- Closes the battery bay in the underside of a robotic mower and carries the pack: 116 x 132 x 42 mm, 1.35 kg.
- Datum: midway between two rear posts, on the tub's underside.
- Posts: 8.4 mm across, 65 mm to each side, with 15 mm washers whose upper faces are level with the underside. They stay in place.
- Two front holes for 4.2 mm screws: 65 mm aside, 150 ahead.
- Recess in the tub: 146 mm wide, from 8 mm behind to 158 ahead (166 in the middle), 5 mm deep.
- Bay opening: 118 x 134 mm at the recess, narrowing to 116.4 x 132.4 at the bay's roof, centred 75 ahead. The pack's underside belongs 10 mm above the datum.
- A foam gasket, 3 mm thick, lies round the bay and wants about a third of squeeze.
- Hard landing: 5 g, so 66 N from the pack.
- Wet grass, mud; a dealer opens it with one screwdriver. 15,000 needed yearly.

Only two screws should come out, so the rear edge has two open slots that slide round the posts and over their washers. The front edge takes the screws.

The plate is 3 mm thick and flush with the tub, which leaves 2 mm for the gasket: 3 mm of foam squeezed by a third. Bosses 2 mm high round the front screws meet the recess and set that squeeze, however hard the screws are driven.

A frame just inside the bay opening and two ribs rise 7 mm above the plate and carry the pack at its height. The frame also locates the gasket. Even without them the plate would bear a hard landing: 66 N x 150 mm / 8 on 144 x 3 mm is about 6 MPa.

PP-GF30 is stiff and takes up no water. The part is moulded between two plates, with its walls drafted. A notch at the middle of the front edge lets a fingernail pull the cover down. It is 20 mm wide, 10 mm deep from the edge and goes through the full 3 mm, so a nail reaches behind the plate, into the 2 mm gap. Blind pockets in the underside, 1.2 mm deep, wouldn't do: their walls must open downward to leave the mould, and a nail finds nothing to hook. The notch ends ahead of the screws, clear of the gasket and of the span that bears the pack.

The part in FreeCAD (millimetres):

```python
"""Battery cover. The brief's datum is the point (0, -127, 96); ahead is -y, and up is +z."""

import math
import FreeCAD as App
import Part
from FreeCAD import Vector

WALL = 3
DRAFT = 1
FLOOR_Z = 96
BATTERY, BATTERY_Y = (116, 132, 42), -202  # 24 cells 18650, 8 in series and 3 in parallel
HATCH = [(0, -293), (42, -293, 4), (54, -285, 5), (73, -285, 7), (73, -119, 7), (0, -119)]
HATCH_SCREW, HATCH_POST = (65, -277), (65, -127)  # the rear edge slides over two washers that stay on their posts
HATCH_Z = FLOOR_Z + WALL + 2
BATTERY_Z = FLOOR_Z + 10


def lean(degrees):
    return math.tan(math.radians(degrees))


def symmetric(half):
    """A whole outline from its left half."""
    return [*half, *((-p[0], *p[1:]) for p in reversed(half) if p[0])]


def rectangle(x0, x1, y0, y1, r=0):
    return [(x0, y0, r), (x1, y0, r), (x1, y1, r), (x0, y1, r)]


def outline(corners, grow=0.0):
    """A closed line through corners (x, y, radius), moved outward by grow."""
    if sum(a[0] * b[1] - a[1] * b[0] for a, b in zip(corners, [*corners[1:], corners[0]])) < 0:
        corners = corners[::-1]
    spots, bends = [Vector(c[0], c[1], 0) for c in corners], []
    for k, corner in enumerate(corners):
        come = (spots[k] - spots[k - 1]).normalize()
        go = (spots[(k + 1) % len(spots)] - spots[k]).normalize()
        turn = math.atan2(come.cross(go).z, come.dot(go))
        out = Vector((come + go).y, -(come + go).x, 0).normalize()
        tip = spots[k] + out * (grow / math.cos(turn / 2))
        r = max(corner[2] + grow * math.copysign(1, turn), 0.3) if len(corner) > 2 and corner[2] else 0
        reach = r * math.tan(abs(turn) / 2)
        bends.append((tip - come * reach, tip - out * math.copysign(r / math.cos(turn / 2) - r, turn), tip + go * reach, r))
    edges = []
    for (start, middle, end, r), following in zip(bends, [*bends[1:], bends[0]]):
        if r:
            edges.append(Part.Arc(start, middle, end).toShape())
        edges.append(Part.LineSegment(end, following[0]).toShape())
    return Part.Wire(edges)


def stack(corners, *levels):
    """An outline lofted through levels (z, grow)."""
    return Part.makeLoft([outline(corners, grow).translated(Vector(0, 0, z)) for z, grow in levels], True, True)


def drafted(corners, root, tip, draft=DRAFT, grow=0.0):
    """An outline that stands at height root and narrows toward tip."""
    return stack(corners, (root, grow), (tip, grow - abs(tip - root) * lean(draft)))


def peg(d, root, tip, at=(0, 0), draft=0.6):
    """A boss, d across at its root."""
    height = tip - root
    return Part.makeCone(d / 2, d / 2 - height * lean(draft), height, Vector(*at, root))


def rod(d, z0, z1, at=(0, 0)):
    return Part.makeCylinder(d / 2, z1 - z0, Vector(*at, z0))


def rib(a, b, tip, root, t=1.6):
    """A wall from a to b, t thick at its free edge."""
    a, b = Vector(*a, 0), Vector(*b, 0)
    side = Vector(-(b - a).y, (b - a).x, 0).normalize() * (t / 2)
    return drafted([(p.x, p.y) for p in (a - side, b - side, b + side, a + side)], tip, root, -0.6)


def twin(shape):
    return [shape, shape.mirror(Vector(0, 0, 0), Vector(1, 0, 0))]


def battery_bay():
    half_w, half_l = (size / 2 + 0.2 for size in BATTERY[:2])
    return rectangle(-half_w, half_w, BATTERY_Y - half_l, BATTERY_Y + half_l, 9)


plate = drafted(symmetric(HATCH[1:-1]), FLOOR_Z + WALL, FLOOR_Z, grow=-0.8)
frame = drafted(battery_bay(), FLOOR_Z + 1, BATTERY_Z, grow=-2.4).cut(drafted(battery_bay(), FLOOR_Z, BATTERY_Z + 1, -DRAFT, -4.6))  # the battery lies on this frame and two ribs
ribs = twin(rib((18, BATTERY_Y - BATTERY[1] / 2 + 3.6), (18, BATTERY_Y + BATTERY[1] / 2 - 3.6), BATTERY_Z, FLOOR_Z + 1, 1.8))
bosses = twin(peg(8.4, FLOOR_Z + 1, HATCH_Z, HATCH_SCREW))
hatch = plate.multiFuse([frame, *ribs, *bosses])

for hole in twin(rod(4.6, FLOOR_Z - 1, HATCH_Z + 1, HATCH_SCREW)):
    hatch = hatch.cut(hole)
x, y = HATCH_POST
for slot in twin(drafted([(x - 4.5, y - 4.5, 4.4), (x + 4.5, y - 4.5, 4.4), (x + 4.5, y + 12), (x - 4.5, y + 12)], HATCH_Z, FLOOR_Z - 1, -DRAFT)):
    hatch = hatch.cut(slot)
hatch = hatch.cut(drafted(rectangle(-10, 10, -300, -282.2, 2), HATCH_Z, FLOOR_Z - 1, -DRAFT))  # a notch in the front edge, where a fingernail reaches behind the plate

base = Vector(0, -245, FLOOR_Z - 0.5)
ring = Part.makeCone(25.3, 25.6, 1.5, base).cut(Part.makeCone(24.3, 24, 1.5, base))
hatch = hatch.fuse(ring).removeSplitter()

result = hatch
Part.show(result)
```
